- Job: the clear base on which LED makers grow an aligned gallium nitride film; also a see-through carrier.
- Datum: centre of the back face, growth face up.
- Outline, fixed by existing tools: 150 ±0.2 mm diameter, with one flat on the +x side, 47.5 ±2.5 mm long.
- Pockets: 150.3 to 151.5 mm when cold.
- Cassette slots: 1.5 mm wide at the narrowest, with 0.3 mm of play wanted; bottoms at least 151 mm apart.
- Chuck: flat, supports the whole back, pulls with 1 bar.
- Worst load: 100 N on a 10 mm patch at the centre, resting on the rim only.
- Mass: 80 g at most.
- The film must be good to 2 mm from the edge.
- At least 75% of visible light passes.
- Surroundings: hydrogen and ammonia at 1,100 °C, chlorine plasma, hot sulphuric acid, cold dilute hydrofluoric acid.
- 120,000 a year.

Clarity, 1,100 °C and an aligned film point to crystal sapphire. It is sliced from a grown core, then ground, edged, annealed and polished on both faces so that it is clear.

The thumb load and the slot settle the thickness. At 1.0 mm the load gives about 209 MPa, against some 400 MPa of strength, and the narrowest slot keeps 0.5 mm of play. At 0.675 mm the stress would be 460 MPa. At 1.3 mm only 0.2 mm of play would be left, and the mass would rise from 70 to 91 g.

A 47.5 mm chord sets the flat 71.14 mm from the centre. A 2 mm radius blends each end into the rim, so a grinding wheel can follow the outline smoothly; 46.8 mm stays straight.

Chamfers of 0.2 mm at 45° take the brittle corners off both faces, all the way round. They leave a 0.6 mm upright land to meet the pocket wall and stay well inside the 2 mm border.

The wafer does not fit the tightest pockets at growth heat. Sapphire expands by about 8 millionths per kelvin and a graphite carrier by about 5. From 20 to 1,100 °C a 150.2 mm wafer therefore reaches 151.5 mm, but a 150.3 mm pocket only 151.1 mm: the wafer would jam by 0.4 mm and could crack. A smaller wafer is no cure: even at 149.8 mm, the least that the tools allow, it would have only 0.02 mm of play. The carrier's designer is therefore asked to open every graphite pocket used for growth to at least 151 mm, measured cold, which leaves the 150.2 mm wafer 0.3 mm of play when hot. Until a tighter pocket is opened, it is for cold steps only.

The part in CadQuery (millimetres):

```python
"""Wafer. The back lies on z = 0, the growth face is up, and the flat faces +x."""

from math import sqrt
import cadquery as cq

DIAMETER = 150  # for growth, a graphite pocket must measure at least 151 when cold
THICKNESS = 1.0  # the thinner of the two standard thicknesses
FLAT_LENGTH = 47.5  # standard primary flat on the crystal's a-plane: the chord, before its ends are blended
CHAMFER = 0.2  # at 45 degrees on both faces, against chipping
CORNER_RADIUS = 2  # blends each end of the flat into the rim
RADIUS = DIAMETER / 2
FLAT_X = sqrt(RADIUS**2 - (FLAT_LENGTH / 2) ** 2)  # centre to flat

wafer = (
    cq.Workplane("XY")
    .moveTo(FLAT_X, -FLAT_LENGTH / 2)
    .threePointArc((-RADIUS, 0), (FLAT_X, FLAT_LENGTH / 2))
    .close()
    .extrude(THICKNESS)
    .edges("|Z")
    .fillet(CORNER_RADIUS)
    .faces("|Z")
    .edges()
    .chamfer(CHAMFER)
)

result = wafer
```
